- This part backs the ground run of the right-hand rubber track on a stair-climbing trolley, and keeps the belt from wandering sideways.
- It fits under a steel rail 70 mm wide, whose long edges are rounded to 6 mm. Distances run rearward from the rail's front end; the rail ends at 632 mm.
- M5 threads in the rail's underside, on its centreline: 33, 223, 413 and 603 mm.
- The belt is 66 mm wide. Its teeth form a central row 54 mm wide and 3.4 mm high, faced with nylon fabric. Their tips run 17.5 mm below the rail.
- A bearing plate stands against the rail's outer side from 0 to 20 mm, and reaches 22 mm below the rail. Another plate covers that side from 607 mm, down to 1 mm above the rail's underside, and crosses the slide's line at 638 mm.
- Plates welded to the rail's inner side reach below it from 0 to 42 mm, from 384 to 523 mm and from 607 mm on. A nylon block ends 1 mm ahead of the rail.
- Sheet tabs on the rail's outer side end 10 mm above its underside.
- Stair edges press the belt upward with up to 2.6 kN, at 80 mm/s, in wet and grit.
- The operator needs a visible mark on the outer edge at 263 and 403 mm.
- 600 a year.

A long straight wear strip with a groove suits milling from cast PA6 strip, which takes the wear that would otherwise reach the rail.

The floor is 17 mm thick, leaving 0.5 mm to the unloaded teeth. The groove is 55 mm wide, so the teeth have 0.5 mm a side. Its kerbs are 3 mm high and stand 0.4 mm clear of the belt's body when the teeth bear on the floor. That is gone once the floor has worn by 0.4 mm: the kerbs must then be planed back to 3 mm high, or the belt's bare rubber drags on them. Both ends are bevelled to lead the teeth in.

Four countersunk screws hold it, with their heads sunk 3 mm below the running face as wear allowance. A lip 9 mm high hooks up the rail's outer side, and stays 1 mm below the sheet tabs. Its top 3 mm bear on the rail, above the rounded edge, and resist push toward the trolley's middle; the screws take push outward.

The strip is 633 mm long, and ends 2 mm short of the rear plate. Over most of its length it stands 3 mm outside the rail; at the front it narrows to pass the bearing plate with 0.5 mm to spare. Two shallow notches in the outer edge form the operator's marks. They are cut 1 mm deep with a 16 mm cutter, which makes them 7.7 mm wide, and painted black. Notches 2.7 mm wide and 0.4 mm deep in uncoloured nylon would be too faint to see from standing height.

The screw holes leave the strip room to grow. Cast PA6 lengthens by about 0.6% as it takes up moisture: 3.4 mm over the 570 mm between the outer screws, where round holes would give 0.5 mm. So the holes at 33, 223 and 603 mm are lengthwise slots 5.5 mm wide and 12 mm long, with their countersinks drawn out alike. Their screws are drawn up only snug, with thread locker, so that the strip can slide under the heads.

The hole at 413 mm is round, and its screw alone holds the strip lengthwise. At a friction of 0.3 the belt drags on it with 0.8 kN, or 14 MPa on the wall of the hole, which moist nylon bears. From there the strip grows 2.5 mm forward and 1.3 mm rearward. Its front end therefore lies 3 mm behind the rail's, 4 mm from the nylon block. The step where the strip widens begins 3 mm behind the bearing plate, as growth pushes it 2.3 mm forward.

The part in CadQuery (millimetres):

```python
"""Slide right. x = 0 is the rail's centreline, and -x its outer side; y runs rearward, with the rail's front end at y = -578; z = 0 is the rail's underside."""

import cadquery as cq

CLEAR = {3: 3.4, 4: 4.5, 5: 5.5, 6: 6.6, 8: 9, 10: 11.5}
SINK = {4: 9, 5: 11.3, 6: 13.5, 8: 18, 10: 22.4}  # heads of ISO 10642
TOOTH_W = 54
RACE_W, RACE_H = TOOTH_W + 1, 3  # the row of teeth runs between the idlers' flanges and the slides' kerbs
KNEE = (95, -114)
RAIL_W = 70
RAIL_FRONT = -578
NYLON_PLAY = 0.5
SOLE_T, LIP_T, LIP_H, SOLE_NECK, SOLE_GAP, SOLE_LEAD, SOLE_SUNK = 17, 3, 9, -553, 37, 3, 3
SOLE_FRONT, SOLE_BACK = RAIL_FRONT + 3, KNEE[0] - SOLE_GAP  # the front end keeps off the nylon block as the nylon grows
LIP = (-516, 22)
SOLE_SCREWS = (-545, -355, -165, 25)
SOLE_FIXED, SLOT_L = -165, 12  # the one screw in a round hole; the others' slots let the nylon grow
LANDING_MARK, TICK_D, TICK_DEEP = (-315, -175), 16, 1  # the ticks are painted black


def sole_plan(start, end, neck):
    """A slide's outline. Ahead of its neck it is narrowed, and passes inside the bearing plate."""
    inner, outer, narrow = RAIL_W / 2, -RAIL_W / 2 - LIP_T, -RAIL_W / 2 + NYLON_PLAY
    return [(inner, start), (narrow, start), (narrow, neck), (outer, neck + 2 * LIP_T), (outer, end), (inner, end)]


def slot(y, d, sink):
    """A lengthwise slot up through a slide, with its 90 degree countersink drawn out alike."""
    narrow = cq.Workplane("XY").slot2D(SLOT_L, d, 90).extrude(SOLE_T)
    countersink = (
        cq.Workplane("XY")
        .slot2D(SLOT_L - d + sink, sink, 90)
        .workplane(offset=(sink - d) / 2)
        .slot2D(SLOT_L, d, 90)
        .loft()
    )
    return narrow.union(countersink).translate((0, y, -SOLE_T))


def sole(plan, lip, screws):
    """A nylon slide under a rail, with a kerb on each side of the belt's teeth and a lip up the rail's outer side; z = 0 lies on the rail."""
    under, lead = -SOLE_T - RACE_H, SOLE_LEAD + RACE_H
    neck = (-RAIL_W / 2 + NYLON_PLAY, SOLE_NECK, under / 2)
    race = (
        cq.Workplane("XY")
        .box(RACE_W, SOLE_BACK - SOLE_FRONT, RACE_H, centered=(True, False, False))
        .translate((0, SOLE_FRONT, under))
    )
    kerb_lip = (
        cq.Workplane("XY")
        .box(LIP_T, lip[1] - lip[0], LIP_H, centered=False)
        .translate((-RAIL_W / 2 - LIP_T, lip[0], 0))
    )
    body = (
        cq.Workplane("XY")
        .polyline(plan)
        .close()
        .extrude(under)
        .edges(cq.selectors.NearestToPointSelector(neck))
        .fillet(7)
        .faces("<Z")
        .edges("<Y or >Y")
        .chamfer(lead)
        .cut(race)
        .union(kerb_lip)
    )
    d, sink = CLEAR[5], SINK[5] + 2 * SOLE_SUNK
    for y in screws:
        if y == SOLE_FIXED:
            seat = cq.Workplane(cq.Plane(origin=(0, y, -SOLE_T), xDir=(1, 0, 0), normal=(0, 0, -1)))
            body = body.copyWorkplane(seat).pushPoints([(0, 0)]).cskHole(d, sink, 90)
        else:
            body = body.cut(slot(y, d, sink))
    return body


def make_slide_right():
    """Two ticks show the operator where the top stair edge calls for the support wheels."""
    x = -(RAIL_W / 2 + LIP_T + TICK_D / 2 - TICK_DEEP)
    return (
        sole(sole_plan(SOLE_FRONT, SOLE_BACK, SOLE_NECK), LIP, SOLE_SCREWS)
        .copyWorkplane(cq.Workplane("XY", origin=(0, 0, LIP_H)))
        .pushPoints([(x, y) for y in LANDING_MARK])
        .hole(TICK_D)
    )


result = make_slide_right()
```
